- Magnet body of a spring-applied brake: it holds the coil that pulls an armature back, and the springs that push it away.
- Datum: pole face at 0, rearward positive; angles from +x.
- Armature: 50 mm across, 17 mm bore, 0.15 mm ahead when shut. Estimated pull needed and given: 54 N and 150 N.
- Coil on its bobbin: 25.2 mm bore, 38.8 outside, 9.6 long; its socket, on a lug 8 mm wide, points to 270°. A plug 10.5 × 3.5 mm must pass there too.
- Six springs on a 44.3 mm circle, every 60° from 0°: 3.3 mm across, 7.15 long when shut.
- On the same circle, M2.5 screws arrive from the front at 90°, 210° and 330°, 5.1 mm deep, and from behind at 45°, 135°, 225° and 315°, 5.5 mm deep.
- Housing: 50 H8 seat, floor at 12.6.
- A 16 mm bearing passes through on assembly.
- Up to 125 °C; 6,000 a year.

This is a magnetic pot with a deep ring groove. Pressing it from soft magnetic iron powder forms groove, bore and side slot in one stroke; only spring pockets, threads and pole face need machining.

The 16.8 mm bore passes the bearing. The groove runs from 25 to 39 mm, 10 mm deep, and leaves a 2.6 mm back. The inner pole has 269 mm² and the back, at its narrowest ring, 204 mm². At 150 N of pull they carry about 1.0 and 1.3 T, which this iron bears.

The outer pole is 5.4 mm thick, enough for spring pockets of 3.5 mm. They are 7 mm deep, so the springs stand at 7.15 mm when shut. Threads from both ends are 6.5 mm deep and lie between the pockets. A slot 12 mm wide on the lower side takes the socket and passes the plug. The outside is 0.12 mm under its seat. The pole face is ground last.

The model, in CadQuery:

```python
"""Brake body."""

import math
import cadquery as cq

BRAKE_D = 50
BRAKE_PLAY = 0.12
BRAKE_BODY_L = 12.6
BRAKE_BORE = 16.8
POLE_D, WINDOW_D, WINDOW_L, LEAD_SLOT_W, LEAD_SLOT_Y = 25, 39, 10, 12, 18.4
BRAKE_CIRCLE = 44.3
SPRINGS = 6
POCKET_D, POCKET_L, BRAKE_THREAD_L = 3.5, 7, 6.5
SPACER_ANGLES, MOUNT_ANGLES = (90, 210, 330), (45, 135, 225, 315)


def slope(length, degrees):
    return length * math.tan(math.radians(degrees))


def polar(radius, degrees):
    return radius * math.cos(math.radians(degrees)), radius * math.sin(math.radians(degrees))


def on_circle(diameter, angles):
    return [polar(diameter / 2, a) for a in angles]


SPACER_PLACES = on_circle(BRAKE_CIRCLE, SPACER_ANGLES)
MOUNT_PLACES = on_circle(BRAKE_CIRCLE, MOUNT_ANGLES)
SPRING_PLACES = on_circle(BRAKE_CIRCLE, range(0, 360, 360 // SPRINGS))
THREADS = {2: (0.4, 1.6), 2.5: (0.45, 2.05), 3: (0.5, 2.5), 4: (0.7, 3.3)}
DRILL_POINT = 140


def drilled_depth(d, depth):
    """The full diameter of a tap drill runs 2.5 pitches past the thread."""
    return round(depth + 2.5 * THREADS[d][0], 1)


def tapped(d, depth):
    """A blind thread from z = 0 down, with the drill's point."""
    core, deep = THREADS[d][1] / 2, drilled_depth(d, depth)
    return (
        cq.Workplane("XZ")
        .polyline([(0, 0), (d / 2, 0), (d / 2, -depth), (core, -depth), (core, -deep), (0, -deep - slope(core, 90 - DRILL_POINT / 2))])
        .close()
        .revolve(360, (0, 0, 0), (0, 1, 0))
    )


def from_front(hole, z, places):
    """Holes that are drilled toward +z."""
    return from_rear(hole.rotate((0, 0, 0), (1, 0, 0), 180), z, places)


def from_rear(hole, z, places):
    return (
        cq.Workplane("XY", origin=(0, 0, z))
        .pushPoints(places)
        .eachpoint(lambda loc: hole.val().moved(loc), useLocalCoordinates=True)
    )


def brake_pot():
    """z = 0 is the pole face."""
    # Its slot holds the brake's socket and passes the resolver's plug.
    slot = (
        cq.Workplane("XY")
        .box(LEAD_SLOT_W, BRAKE_D, BRAKE_BODY_L, centered=(True, False, False))
        .translate((0, -LEAD_SLOT_Y - BRAKE_D, 0))
    )
    window = cq.Workplane("XY").circle(WINDOW_D / 2).circle(POLE_D / 2).extrude(WINDOW_L)
    return (
        cq.Workplane("XY")
        .circle((BRAKE_D - BRAKE_PLAY) / 2)
        .circle(BRAKE_BORE / 2)
        .extrude(BRAKE_BODY_L)
        .cut(slot)
        .cut(window)
    )


pockets = cq.Workplane("XY").pushPoints(SPRING_PLACES).circle(POCKET_D / 2).extrude(POCKET_L)
thread = tapped(2.5, BRAKE_THREAD_L)

result = (
    brake_pot()
    .cut(pockets)
    .cut(from_front(thread, 0, SPACER_PLACES))
    .cut(from_rear(thread, BRAKE_BODY_L, MOUNT_PLACES))
)
```
